At the finger end of a slim air cylinder in a force-feedback glove, a 2 mm rod comes out through this part. Datum: the end face of the cylinder's tube.

- Tube: 9 mm outside, tapped M8 x 0.5 for 5 mm.
- Inside, a soft cushion over a glass liner waits 2.3 mm below the datum. This part must press it down to exactly 2.7 mm.
- A bronze rod guide, 4.48 mm across and 4.4 mm long, rests on the cushion and must be held in line, without being squeezed.
- The rod carries a 2.8 mm collar, which lands on this part's outer face at the end of its inward stroke, with up to 50 N.
- 20 N may act across this end of the cylinder.
- It must open again for service, although it is too small to grip by hand.
- Length beyond the tube: 3 mm at most. 100 a year.

Here one depth matters most: the cushion's squeeze. So the head is a threaded plug with a shoulder, and its spigot ends 2.7 mm below that shoulder. The thread runs out into a relief 1.1 mm wide, so the shoulder really seats on the tube.

It is turned from aluminium and anodised. A 4.5 mm bore takes the guide as a slip fit, since a press would close the guide's own bore. The bore stops at 4.4 mm against a lip 0.5 mm thick, so lip and cushion trap the guide between them.

The lip's opening is 2.3 mm: clear of the rod, but smaller than the 2.8 mm collar, which lands round it. Taken as a simple cantilever, the lip sees about 80 MPa under 50 N, well below the alloy's 240.

The flange is 9.4 mm across and 2.2 mm thick. Two 1 mm holes in its face take a pin spanner, which needs no room at the sides.

The model, in CadQuery:

```python
"""Cylinder head. z = 0 is the spigot's inner end, and z points out of the tube, whose end face (the datum) is at z = 2.7."""

import math
import cadquery as cq

LEAD_IN = 0.2
THREAD_D = 8
RELIEF_D, RELIEF_W, EDGE = 7.3, 1.1, 0.3  # the thread runs out into its relief, so the shoulder seats
HEAD_D, HEAD_T, HEAD_SPIGOT, HEAD_MOUTH = 9.4, 2.2, 2.7, 2.3
HEAD_BORE, KEY_HOLE_D, KEY_HOLE_X, KEY_HOLE_DEPTH = 4.5, 1, 3.4, 1.2  # two holes for a pin spanner
BUSH_L = 4.4
SIDES = (-1, 1)


def turned(points):
    """A turned piece, from its half section (radius, z)."""
    return cq.Workplane("XZ").polyline(points).close().revolve(360, (0, 0, 0), (0, 1, 0))


def drilled(d, at, depth):
    """The room that a twist drill leaves, with its point."""
    return turned([(0, 0), (d / 2, 0), (d / 2, -depth), (0, -depth - 0.3 * d)]).translate(at)


def spigot(shoulder, end):
    """The outline of an M8 x 0.5 spigot, from its shoulder to its end."""
    way = math.copysign(1, end - shoulder)
    return [(RELIEF_D / 2, shoulder), (RELIEF_D / 2, shoulder + way * RELIEF_W), (THREAD_D / 2, shoulder + way * RELIEF_W), (THREAD_D / 2, end - way * EDGE), (THREAD_D / 2 - EDGE, end)]


r, top = HEAD_D / 2, HEAD_SPIGOT + HEAD_T
head = turned([(HEAD_MOUTH / 2, top), (r - EDGE, top), (r, top - EDGE), (r, HEAD_SPIGOT), *spigot(HEAD_SPIGOT, 0), (HEAD_BORE / 2 + LEAD_IN, 0), (HEAD_BORE / 2, LEAD_IN),
               (HEAD_BORE / 2, BUSH_L), (HEAD_MOUTH / 2, BUSH_L)])
for side in SIDES:
    head = head.cut(drilled(KEY_HOLE_D, (side * KEY_HOLE_X, 0, top), KEY_HOLE_DEPTH))

result = head
```
